A racing quadcopter sends its picture at 5.8 GHz and must be received while it banks. Its antenna has four equal elements, spaced 90 degrees apart round a coaxial cable, that together radiate with circular polarisation. Design one element. Datum: the end of the cable's shield, on its axis, z away from the cable, mm.

- One end connects to the underside of a disc, 5 across, at z = 2.8. The disc is on the inner conductor.
- The other end connects to the shield, which is 3.6 in diameter.
- Each element is a loop about one wavelength long.
- A shell leaves a radius of 14.8 at z = 1, narrowing to 14.0 at z = 4. At 10 from the axis it leaves z = -5.5 to 7.3.
- It must keep its shape in crashes that the shell survives.
- 12,000 a year.

One wavelength at 5.8 GHz is 300 / 5.8 = 51.7 mm. The loop measures about 50 mm from axis to axis, from some 49 mm of wire. Copper conducts and solders well, and 0.8 mm wire holds its shape yet bends easily. Five bends on a wire bender make the whole part.

The wire starts under the disc, runs out and up, crosses over in a wide curve of 8 mm radius, and comes back below to the shield. The curve keeps the loop within 14.4 mm of the axis, so it clears the shell's side by about 0.3 mm.

The loop's plane leans, which gives the circular polarisation. 45 degrees would be best, but the shell's height allows only 34. The other bends have radii of 1.2 and 1.5 mm.

The last 1.2 mm lies straight along the shield, so the wire is soldered by its side and not by its end.

The model, in build123d:

```python
"""Lobe. The end of the cable's shield, the brief's datum, lies on the z axis at z = 15.3 here."""

import math
from build123d import *

COAX_D = 3.6
LOBE_WIRE, LOBE_Z, LOBE_LEAN, LOBE_FOOT = 0.8, 16.3, 34, 3.4  # a skew-planar wheel: each lobe is one wavelength at 5.8 GHz, and leans as far as the cap allows
LOBE_LEG, LOBE_SPREAD, LOBE_TIP, LOBE_TIP_R, LOBE_TAIL = 12, 66, 19, 8, 2  # the tail is soldered along the shield
FEED_GAP = 2.8
FEED_HOLE = 1
FEED_Z = LOBE_Z + (FEED_GAP + LOBE_WIRE) / 2


def polar(r, degrees):
    return r * math.cos(math.radians(degrees)), r * math.sin(math.radians(degrees))


def path(corners, closed=True):
    """Lines and tangent arcs through corners (x, y, radius)."""
    points, edges, ends = [Vector(c[:-1]) for c in corners], [], []
    for k, p in enumerate(points):
        if not (r := corners[k][-1]):
            ends.append((p, p))
            continue
        a, b = (points[k - 1] - p).normalized(), (points[(k + 1) % len(points)] - p).normalized()
        half = math.radians(a.get_angle(b)) / 2
        ends.append((p + a * (r / math.tan(half)), p + b * (r / math.tan(half))))
        edges.append(Edge.make_three_point_arc(ends[-1][0], p + (a + b).normalized() * (r / math.sin(half) - r), ends[-1][1]))
    edges += [Edge.make_line(a[1], b[0]) for a, b in zip(ends, ends[1:] + ends[:closed]) if (a[1] - b[0]).length > 1e-6]
    return Wire(edges)


def lobe_corners():
    """Out from under the feed disc, round in a leaning plane, and back to the end of the lead's shield: x, y, z and bend radius."""
    out, across = polar(LOBE_LEG, LOBE_SPREAD)
    aside, rise = polar(across, LOBE_LEAN)
    turn, high, low = math.degrees(math.atan2(aside, out)), FEED_Z - LOBE_WIRE / 2, FEED_Z - FEED_GAP
    foot = polar((COAX_D + LOBE_WIRE) / 2, turn)
    return [(*polar(FEED_HOLE, -turn), high, 0), (*polar(LOBE_FOOT, -turn), high, 1.5), (out, -aside, LOBE_Z + rise, 1.2), (LOBE_TIP, 0, LOBE_Z, LOBE_TIP_R),
            (out, aside, LOBE_Z - rise, 1.2), (*foot, low - LOBE_TAIL, 1.2), (*foot, low, 0)]


corners = lobe_corners()
with BuildPart() as lobe:
    with BuildSketch(Plane(corners[0][:3], z_dir=(*corners[0][:2], 0))):
        Circle(LOBE_WIRE / 2)
    sweep(path=path(corners, closed=False))

result = lobe.part
```
